In a 200 A switch, a swinging yoke squeezes a coil spring past dead centre to throw the contacts. This pin holds the spring's outer end in the yoke.

- Yoke: two parallel cheeks, each 3 mm thick, 38 mm over their outsides, with 10.2 mm holes in line.
- Spring seat: a hardened steel disc, 30 mm across, midway between the cheeks. It bears on the pin's side and rocks about 16° each way.
- Spring guide: a 4 mm thick fork, 10.3 mm wide inside, which slides over the pin through the middle of the disc.
- Load: 140 to 850 N from the seat, square to the pin.
- Room: a fixed plate lies 8.5 mm outside one cheek.
- Life: 8,000 switch operations, greased, indoors.
- The pin must come out for assembly of the spring.
- Quantity: 1,500 a year.

The seat rocks on two short lines of this pin under as much as 850 N, so wear decides the material. I turn it from 16MnCr5 and case harden it: a hard skin for the seat, a tough core for the shock of each throw. It is then zinc plated and baked, since plating can leave hydrogen that cracks hard steel.

The shank is 10 mm, which passes the guide's fork with 0.3 mm of play. Taking the whole load at mid-span between cheeks 35 mm apart, 850 x 35 / 4 = 7.4 N·m, or 76 MPa. That is low, and the real load is spread wider.

A 14 mm head, 2 mm thick, stops the pin at one cheek and stays 6.5 mm clear of the fixed plate. At the other end a 9 mm groove takes a retaining ring, so the pin can be fitted last, with the spring in place. The groove lies outside the cheek, where nothing bends it. The 38.6 mm shank leaves the pin 0.6 mm of end play in the yoke.

The model, in build123d:

```python
"""Anchor pin."""

from build123d import *

PIN = 7.9
PLAY = 0.3
ANCHOR_D = 10
RING, CRANK_RING = (12, 6, 0.7), (18.5, 9, 1.1)  # DIN 6799: outside, groove, thickness
YOKE_W = 38
ABOVE = (Align.CENTER, Align.CENTER, Align.MIN)


def shoulders(steps, z=0):
    """Cylinders of (diameter, length), one on the other."""
    for d, length in steps:
        with Locations((0, 0, z)):
            Cylinder(d / 2, length, align=ABOVE)
        z += length


def pivot(carries, d=PIN, clip_ring=RING):
    """Steps of a pin that is grooved for a DIN 6799 ring."""
    return [(d, carries + PLAY), (clip_ring[1], clip_ring[2] + 0.05), (d, 2)]


with BuildPart() as pin:
    shoulders([(ANCHOR_D + 4, 2), *pivot(YOKE_W + PLAY, ANCHOR_D, CRANK_RING)], -2)
    chamfer(pin.edges().sort_by(Axis.Z)[-1], 0.5)

result = pin.part
```
